Foot for a racing quadcopter, one under each motor; 1,600 a year.

- It sits against the flat underside of a 4 mm thick arm, centred on the motor's axis.
- Four M3 × 10 screws on a 16 mm circle come up through foot and arm into the motor, whose threads are 4 mm deep. The heads are 5.7 mm across and 1.65 mm high and must not touch the ground.
- Round each screw goes an aluminium sleeve, 4.5 mm outside and 2.5 mm long, which takes the clamping force between head and arm.
- On the axis, a screw head 4 mm across must be reachable from below.
- The frame's lowest point hangs 3.65 mm below the arm's underside and needs at least 2 mm to the floor.
- Hard landings on grass and tarmac, with a hot motor above.

Floor clearance gives the height: 3.65 mm plus at least 2 mm makes 5.65 mm, so the foot is 6 mm high. It is printed in PA12 powder. The nylon is tough in landings and stands the motor's warmth.

The flange under the screw heads is 2.5 mm thick, as long as the sleeves, so the head clamps metal and the nylon can't creep loose. With 4 mm of arm, the screw then enters the motor by 3.5 mm of the 4 mm available. The sleeves' holes are 4.7 mm.

Each head lies in a pocket 6.4 mm wide and 3.5 mm deep, which keeps it 1.85 mm above the ground. The pockets run out through the rim.

The foot is 24 mm across, which leaves material round the pockets, and tapers to 22 mm at the sole. A 6 mm bore on the axis gives a screwdriver access to the motor's shaft screw.

The model, in FreeCAD:

```python
"""Skid. z = 0 lies against the arm, and the sole is up."""

import math

import FreeCAD as App
import Part
from FreeCAD import Vector

SKID_H = 6
MOTOR_PCD = 16
SKID_D, SKID_SOLE_D, SKID_FLANGE, SKID_POCKET, SKID_BORE = 24, 22, 2.5, 6.4, 6
SKID_HOLE = 4.7

Z_AXIS = Vector(0, 0, 1)
MOTOR_ANGLES = [45, 135, 225, 315]


def turned(profile):
    """Returns the body of revolution of a profile of (radius, z)."""
    points = [Vector(r, 0, z) for r, z in profile]
    section = Part.Face(Part.makePolygon(points + points[:1]))
    return section.revolve(Vector(0, 0, 0), Z_AXIS, 360)


def pocket():
    """Returns the pocket on +x, round at the motor hole and open at the rim."""
    r = SKID_POCKET / 2
    x = MOTOR_PCD / 2
    x_out = x + SKID_POCKET
    z = SKID_FLANGE
    sides = Part.makePolygon([Vector(x, -r, z), Vector(x_out, -r, z), Vector(x_out, r, z), Vector(x, r, z)])
    end = Part.Arc(Vector(x, r, z), Vector(x - r, 0, z), Vector(x, -r, z)).toShape()
    return Part.Face(Part.Wire(sides.Edges + [end])).extrude(Vector(0, 0, SKID_H))


MOTOR_HOLES = [
    (MOTOR_PCD / 2 * math.cos(math.radians(a)), MOTOR_PCD / 2 * math.sin(math.radians(a)))
    for a in MOTOR_ANGLES
]

skid = turned([(SKID_BORE / 2, 0), (SKID_D / 2, 0), (SKID_D / 2, SKID_H - 1), (SKID_SOLE_D / 2, SKID_H), (SKID_BORE / 2, SKID_H)])
# The seam of the turned faces goes into a pocket, so that it splits no face of the rim
skid = skid.rotated(Vector(0, 0, 0), Z_AXIS, MOTOR_ANGLES[0])

skid = skid.cut([pocket().rotated(Vector(0, 0, 0), Z_AXIS, a) for a in MOTOR_ANGLES])
skid = skid.cut([Part.makeCylinder(SKID_HOLE / 2, SKID_H + 2, Vector(x, y, -1)) for x, y in MOTOR_HOLES])

result = skid.removeSplitter()
Part.show(result)
```
